On a log grapple's 44.9 mm pivot pin, a hydraulic cylinder's eye would wander sideways towards a steel lug of the jaw unless something filled the space, and that is this part's whole job. Lug face and eye face are 26 mm apart; the lug is 70 mm across here and the eye 74, and the eye turns against the jaw through up to 113° with every grip, so it must keep about 1 mm of side play. Only light side thrust arises, in grease and dirt, and 200 pieces are needed a year.

Since the pin carries the cylinder's force, the spacer need only be a ring that stays put. Tube of 52 × 2.5 is not a usual stock size, so I turn it from 55 × 4 tube of S355, which already has the 47 mm bore: the outside comes down to 52, and the ring is parted off 25 mm long, which leaves the 1 mm of play in the 26 mm gap.

The 47 mm bore passes the pin with 1 mm all round. It can then be welded to the lug without being bored afterwards, and a little weld distortion does not make it grip the pin. The outside of 52 lies well within both the lug and the eye, so the eye meets a full ring and there is room on the lug for a fillet weld round it.

The thrust is light, so a wall of 2.5 mm is enough. But a ring left at 55 × 4 would only need sawing off, with no turning, and would weigh just 50 g more (126 g against 76). It would still lie within the eye and leave (70 − 55) / 2 = 7.5 mm of lug all round for the weld. For 200 a year that is the cheaper ring, and the drawing, which still has 52 × 2.5, should change to it.

The model, in CadQuery:

```python
"""Short sleeve."""

import cadquery as cq

LEVER_T = 20
LUG_T = 10
SLEEVE_D, SLEEVE_WALL = 52, 2.5  # the short sleeve, a spacer
SIDE_PLAY = 1  # between pieces that turn side by side on a pin
LEVER_OUT = 74  # from the grapple's middle to the outer faces of the jaw's levers
LEVER_IN = LEVER_OUT - LEVER_T
LINK_T = 25
CYL_EYE_W = 44
CYL_Y = LEVER_IN - SIDE_PLAY - CYL_EYE_W / 2
LINK_Y = -LEVER_IN + SIDE_PLAY + LINK_T  # the link's inner face
LUG_Y = LINK_Y + SIDE_PLAY + LUG_T  # the lug's inner face
SHORT_SLEEVE_L = CYL_Y - CYL_EYE_W / 2 - SIDE_PLAY - LUG_Y
d = SLEEVE_D
bore = SLEEVE_D - 2 * SLEEVE_WALL
length = SHORT_SLEEVE_L

result = cq.Workplane("XY").circle(d / 2).circle(bore / 2).extrude(length)
```
